The base stands on the bench and carries a whole manual wire bonder of 31 kg, holding its bond point within 15 µm when 10 N bears on the microscope. In mm from the floor under the bond point (x to the operator, z up) it meets M6 feet at (-345,±190,22) and (110,±215,22); the head, M6 at (-272/-184,±30,60) with 5 mm dowels between; 15 mm ball pads at (±75,75,48) and (0,-128,48), under a moving plate at z 55; table guides, M4 at (48/78,-13,30) and (-48/-78,13,30), and their 4 mm stop pin at (-15.5,-17,33); the fulcrum, M4 at (4,198/246,42); the moulded deck, M4 at (-110/75,±280,36) and (-110/140,±150,36); the moulded console, M4 at (-184,±102,66) and (-148,±280,66); the rear cover, M4 at (-369,±120/±262,76); the mains plate, M3 at (-369,150/234,76); the transformer, M6 at (-280,215,30); earth, M4 at (-345,168,38); and M3 circuit boards at (-340/-220,-228/-148/-68,44) and (-321/-221,55.5/120.5,44). We build 300 yearly.

Many seats at different heights, and stiffness between the head and the ball pads, call for a ribbed tray. At 300 a year I sand cast it in A356, then mill the pads and drill.

The floor is 5 mm thick. Ordinary ribs are 5 mm wide and 11 mm high. Between the head's seat and the ball pads run girders 9 mm wide and up to 29 mm high. One girder has (9 x 29³)/(5 x 11³) = 33 times the bending stiffness of one rib. Under the moving plate they stop at z 52, 3 mm clear.

The rim rises to z 62, and to 84 at the rear, where lugs take the cover and mains plate. Pockets have 1.5° of draft and 3 mm root radii.

Deck and console are moulded and vary in size, so their M4 screws pass 5.5 mm holes, which allow 0.75 mm each way. Hands lift the machine from below, so the recesses there are chamfered 0.5 mm.

The model, in CadQuery:

```python
"""Base."""

import cadquery as cq

SIDES = (-1, 1)
UP, DOWN, FORWARD = (0, 0, 1), (0, 0, -1), (1, 0, 0)


def raised(seats, by):
    return [(x, y, z + by) for x, y, z in seats]


def grid(at, us, vs):
    return [(at[0] + u, at[1] + v, at[2]) for u in us for v in vs]


PITCH = {3: 0.5, 4: 0.7}
CLEAR = {6: 6.6}
DRAFT = 1
PRESS, BONDED = 0.02, 0.03  # a dowel's hole is reamed under size, a seat for retaining compound over size
ROOT_R = 3
FOOT_H, FLOOR_TOP, PAD_TOP, RIB_TOP, RIM_TOP, REAR_RIM_TOP = 22, 27, 30, 38, 62, 84
BASE_REAR, BASE_FRONT, BASE_HALF, BASE_WALL = -368, 170, 308, 7
RIB, RIB_Y, SIDE_RIBS, MIDDLE_RIBS = 5, 150, (-184, -60, 55), (-110, 120)
GIRDER, GIRDER_TOP, GIRDER_Y = 9, 56, 102  # a ladder of deep ribs ties the column to the table's ball pads
FEET = [(x, s * y, FOOT_H) for x, y in ((-345, 190), (110, 215)) for s in SIDES]
DECK_BOSS_Z, DECK_GRIP, BOLT_RECESS, BASE_BREAK = 36, 8, 12, 0.5
COVER_HOLE = 5.5
COVER_RECESS = 11
DECK_SEATS = [(x, s * y, DECK_BOSS_Z) for x, y in ((-110, 280), (75, 280), (140, 150), (-110, 150)) for s in SIDES]
REAR_PAD_X, REAR_SCREW_Z = -369, 76
REAR_SEATS = [(REAR_PAD_X, s * y, REAR_SCREW_Z) for y in (120, 262) for s in SIDES]
MAINS_SCREWS = [(REAR_PAD_X, 192 + s * 42, REAR_SCREW_Z) for s in SIDES]
TRANSFORMER = (-280, 215, PAD_TOP)
EARTH = [(-345, 168, RIB_TOP)]
BOARD_Z = 44
LOGIC = (-280, -148, BOARD_Z)
LOGIC_HOLES = grid(LOGIC, (-60, 60), (-80, 0, 80))
GENERATOR = (-271, 88, BOARD_Z)
GENERATOR_HOLES = grid(GENERATOR, (-50, 50), (-32.5, 32.5))
BODY_Z = 55
GUIDE_AT = 62
GUIDE_SCREWS = [(s * (GUIDE_AT + x), s * -13, PAD_TOP) for s in SIDES for x in (-14, 16)]
X_STOP = (-15.5, -17)
BALL_PAD_Z = 48
BALL_PADS = [(x, y, BALL_PAD_Z) for x, y in ((75, 75), (-75, 75), (0, -128))]
BALL_PAD_D = 15
MOUSE_X, MOUSE_Y = 4, 222
FULCRUM_Z = 46
SWIVEL_W = 5
BRIDGE_T = 6.5
CONSOLE_SEAT_Z = 66
CONSOLE_GRIP = 32
CONSOLE_SEATS = [(x, s * y, CONSOLE_SEAT_Z) for x, y in ((SIDE_RIBS[0], GIRDER_Y), (-148, 280)) for s in SIDES]  # it stands on the base, so that the deck comes off by itself
FRAME_FOOT = 60
FRAME_SEATS = [(x, y, FRAME_FOOT) for x in (-272, -184) for y in (-30, 30)]
FRAME_DOWELS = [(x, 0, FRAME_FOOT) for x in (-272, -184)]


def placed(part, points):
    """Copies of an upright part, at the x and y of the points."""
    return cq.Workplane().newObject([part.val().moved(cq.Location((p[0], p[1], 0))) for p in points])


def bores(seats, d, depth, into=DOWN):
    return cq.Workplane().newObject(
        [cq.Solid.makeCylinder(d / 2, depth, cq.Vector(*p), cq.Vector(*into)) for p in seats]
    )


def cones(seats, d0, d1, z0, z1):
    return cq.Workplane().newObject(
        [cq.Solid.makeCone(d0 / 2, d1 / 2, z1 - z0, cq.Vector(x, y, z0), cq.Vector(*UP)) for x, y, _ in seats]
    )


def outline(*corners):
    """A closed face through (u, v) or (u, v, corner radius)."""
    face = cq.Face.makeFromWires(cq.Wire.makePolygon([cq.Vector(c[0], c[1]) for c in corners], close=True))
    for c in corners:
        if len(c) > 2 and c[2] > 0:
            corner = cq.Vector(c[0], c[1])
            nearest = min(face.Vertices(), key=lambda v: (v.Center() - corner).Length)
            face = face.fillet2D(c[2], [nearest])
    return face


def oblong(us, vs, r=0):
    return outline((us[0], vs[0], r), (us[1], vs[0], r), (us[1], vs[1], r), (us[0], vs[1], r))


def mirrored(*half):
    """Points on the +v side, preceded by their mirror images."""
    return (*((p[0], -p[1], *p[2:]) for p in half), *reversed(half))


def prism(face, z0, z1, taper=0):
    """The face drawn from height z0 up to z1, narrowing upward."""
    solid = cq.Solid.extrudeLinear(face, cq.Vector(0, 0, z1 - z0), taper)
    return cq.Workplane(obj=solid).translate((0, 0, z0))


def base_outline(inset):
    return outline(*mirrored(
        (BASE_REAR + inset, 287 - inset, 16 - inset),
        (-168, BASE_HALF - inset, 300),
        (105, BASE_HALF - inset, 40),
        (BASE_FRONT - inset, 230, 40),
    ))


def underside(seats):
    return [(x, y, FOOT_H) for x, y, _ in seats]


BASE_BOARDS = LOGIC_HOLES + GENERATOR_HOLES
BASE_BRIDGE = grid((MOUSE_X, MOUSE_Y, FULCRUM_Z + SWIVEL_W / 2 - BRIDGE_T), (0,), (-24, 24))
BASE_STOP = [(*X_STOP, 33)]
BASE_PADS = ((FRAME_SEATS, 20), (FRAME_DOWELS, 14), (BASE_BOARDS, 7), (EARTH, 12), (BALL_PADS, 23), (BASE_BRIDGE, 10), (BASE_STOP, 10), (CONSOLE_SEATS, 15))
REAR_PADS, GUIDE_PAD = REAR_SEATS + MAINS_SCREWS, ((-22, 26), (-21, 35))
UNDER_DECK, UNDER_FRAME, UNDER_CONSOLE, UNDER_TAPS = map(underside, (DECK_SEATS, FRAME_SEATS, CONSOLE_SEATS, [*FEET, TRANSFORMER]))
BASE_TAPS = ((BASE_BOARDS, 3, 8), (EARTH, 4, 9), (BASE_BRIDGE, 4, 9))
BASE_THREADS = ((REAR_SEATS, 4, 14, FORWARD), (MAINS_SCREWS, 3, 14, FORWARD), (GUIDE_SCREWS, 4, 9, DOWN), (UNDER_TAPS, 6, 9, UP))
BASE_FITS = ((FRAME_DOWELS, 5 - PRESS, 10, DOWN), (BASE_STOP, 4 - PRESS, 12, DOWN), (BALL_PADS, BALL_PAD_D + BONDED, 9, DOWN))
BASE_HOLES = (
    (UNDER_DECK, COVER_HOLE, 18, UP),
    (UNDER_DECK, COVER_RECESS, DECK_BOSS_Z - FOOT_H - DECK_GRIP, UP),
    (raised(DECK_SEATS, 3), 15.5, 3, DOWN),
    (UNDER_FRAME, CLEAR[6], 39, UP),
    (UNDER_FRAME, BOLT_RECESS, 10, UP),
    (UNDER_CONSOLE, COVER_HOLE, CONSOLE_SEAT_Z - FOOT_H + 1, UP),
    (UNDER_CONSOLE, COVER_RECESS, CONSOLE_SEAT_Z - FOOT_H - CONSOLE_GRIP, UP),
)
BASE_MOUTHS = ((UNDER_DECK, COVER_RECESS), (UNDER_CONSOLE, COVER_RECESS), (UNDER_FRAME, BOLT_RECESS), (UNDER_TAPS, 6))


def boss(d, top):
    """A drafted round boss with a filleted root."""
    root = d / 2 + 0.03 * (top - FLOOR_TOP)
    return (
        cq.Workplane("XZ")
        .polyline([(0, FOOT_H + 1), (root + 4, FOOT_H + 1), (root + 4, FLOOR_TOP), (root, FLOOR_TOP), (d / 2, top), (0, top)])
        .close()
        .revolve(360, (0, 0, 0), (0, 1, 0))
        .edges(cq.selectors.RadiusNthSelector(1))
        .fillet(ROOT_R)
    )


def bays(xs, ys, rib=RIB):
    return [
        oblong((x0 + rib / 2, x1 - rib / 2), (y0 + rib / 2, y1 - rib / 2), 6)
        for x0, x1 in zip(xs, xs[1:])
        for y0, y1 in zip(ys, ys[1:])
    ]


def inside_rim(bay):
    """The bay within the rim, rounded where the two meet."""
    rim = base_outline(BASE_WALL - 1.5)
    well = bay.intersect(rim).Faces()[0]
    corners = [
        v for v in well.Vertices()
        if v.distance(bay.outerWire()) < 1e-4 and v.distance(rim.outerWire()) < 1e-4
    ]
    return well.fillet2D(8, corners) if corners else well


def pocket(face, top):
    """A drafted room from the top down to the floor."""
    return (
        prism(face, 0, top - FLOOR_TOP, 1.5 * DRAFT)
        .mirror("XY")
        .translate((0, 0, top))
        .faces("<Z")
        .edges()
        .fillet(ROOT_R)
    )


def pockets(faces, top):
    return cq.Workplane().newObject([pocket(face, top).val() for face in faces])


def base_casting():
    """The ribbed tray."""
    far, spine = 400, FRAME_SEATS[1][1]

    (u0, u1), (v0, v1) = GUIDE_PAD
    pad = (
        prism(oblong((u0 - 4, u1 + 4), (v0 - 4, v1 + 4), 10), FOOT_H + 1, FLOOR_TOP)
        .union(prism(oblong(*GUIDE_PAD, 6), FLOOR_TOP, PAD_TOP, 10))
        .edges(cq.selectors.BoxSelector((u0 - 1, v0 - 1, FLOOR_TOP - 1), (u1 + 1, v1 + 1, FLOOR_TOP + 1), boundingbox=True))
        .fillet(2.2)
        .translate((GUIDE_AT, 0, 0))
    )

    wells = [b for ys in ((-far, -RIB_Y), (RIB_Y, far)) for b in bays((-far, *SIDE_RIBS, far), ys)]
    wells += bays((*MIDDLE_RIBS, far), (-RIB_Y, RIB_Y))
    wells += bays((-far, MIDDLE_RIBS[0]), (-RIB_Y, -spine, spine, RIB_Y))
    ribs = prism(base_outline(BASE_WALL / 2), FOOT_H + 1, RIB_TOP).cut(pockets(wells, RIB_TOP))

    beam, rung = SIDE_RIBS[0], MIDDLE_RIBS[0]
    fields = (
        ((-far, beam), (-far, -spine, spine, far)),
        ((beam, rung), (-GIRDER_Y, -spine, spine, GIRDER_Y)),
        ((rung, far), (-GIRDER_Y, GIRDER_Y)),
        ((beam, far), (-far, -GIRDER_Y)),
        ((beam, far), (GIRDER_Y, far)),
    )
    girder_wells = [inside_rim(well) for xs, ys in fields for well in bays(xs, ys, GIRDER)]
    girder_relief = (
        cq.Workplane("XZ")
        .polyline([(-105, GIRDER_TOP), (-101, BODY_Z - 3), (75, BODY_Z - 3), (BASE_FRONT, RIB_TOP + 2), (BASE_FRONT, GIRDER_TOP)])
        .close()
        .extrude(far, both=True)
    )
    girders = (
        prism(base_outline(BASE_WALL / 2), FOOT_H + 1, GIRDER_TOP)
        .cut(pockets(girder_wells, GIRDER_TOP))
        .cut(girder_relief)
    )

    rim_relief = (
        cq.Workplane("XZ")
        .polyline([(-235, REAR_RIM_TOP + 1), (-212, RIM_TOP), (200, RIM_TOP), (200, REAR_RIM_TOP + 1)])
        .close()
        .extrude(320, both=True)
        .edges("|Y").edges("<Z").edges("<X")
        .fillet(10)
    )

    tail = FRAME_DOWELS[0][0]
    tail_rib = (
        cq.Workplane("XZ")
        .polyline([
            (tail - 8, FOOT_H + 1), (tail - 8, FLOOR_TOP), (tail - 4.5, FLOOR_TOP), (tail - 3.5, GIRDER_TOP),
            (tail + 3.5, GIRDER_TOP), (tail + 4.5, FLOOR_TOP), (tail + 8, FLOOR_TOP), (tail + 8, FOOT_H + 1),
        ])
        .close()
        .extrude(spine, both=True)
        .edges(cq.selectors.BoxSelector((tail - 5, -1, FLOOR_TOP - 0.5), (tail + 5, 1, FLOOR_TOP + 0.5)))
        .fillet(ROOT_R)
    )

    casting = (
        prism(base_outline(0), FOOT_H, REAR_RIM_TOP, DRAFT)
        .cut(pocket(base_outline(BASE_WALL - 1), REAR_RIM_TOP))
        .cut(rim_relief)
        .union(ribs)
        .union(girders)
        .union(tail_rib)
    )
    for seats, d in BASE_PADS:
        casting = casting.union(placed(boss(d, seats[0][2]), seats))

    lug = prism(
        outline(*mirrored((-6, 7, 3), (0.5, 7, 3), (2, 13), (6, 13), (9, 7, 2.5), (13.5, 7, 2.5))),
        FOOT_H, REAR_RIM_TOP, DRAFT,
    )
    return (
        casting
        .union(placed(boss(21.06, RIB_TOP + 1), DECK_SEATS))
        .union(cones(FEET, 24, 15, FLOOR_TOP, PAD_TOP))
        .union(pad)
        .union(pad.rotate((0, 0, 0), (0, 0, 1), 180))
        .union(cones([TRANSFORMER], 112, 100, FLOOR_TOP, PAD_TOP))
        .union(placed(lug, REAR_PADS))
    )


# the rear pads are faced off flat
base = base_casting().cut(
    cq.Workplane(origin=(REAR_PAD_X - 20, 0, 0)).box(20, 800, 200, centered=(False, True, False))
)

# blind tapped holes, drilled three pitches past the thread
for seats, d, depth in BASE_TAPS:
    base = base.cut(bores(raised(seats, 0.5), d, depth + 0.5))
    base = base.cut(bores(seats, round(d - PITCH[d], 1), depth + 3 * PITCH[d]))

for seats, d, depth, into in BASE_THREADS + BASE_FITS + BASE_HOLES:
    base = base.cut(bores(seats, d, depth, into))

for seats, d in BASE_MOUTHS:
    base = base.cut(cones(seats, d + 2 * BASE_BREAK, d, FOOT_H, FOOT_H + BASE_BREAK))

result = base
```
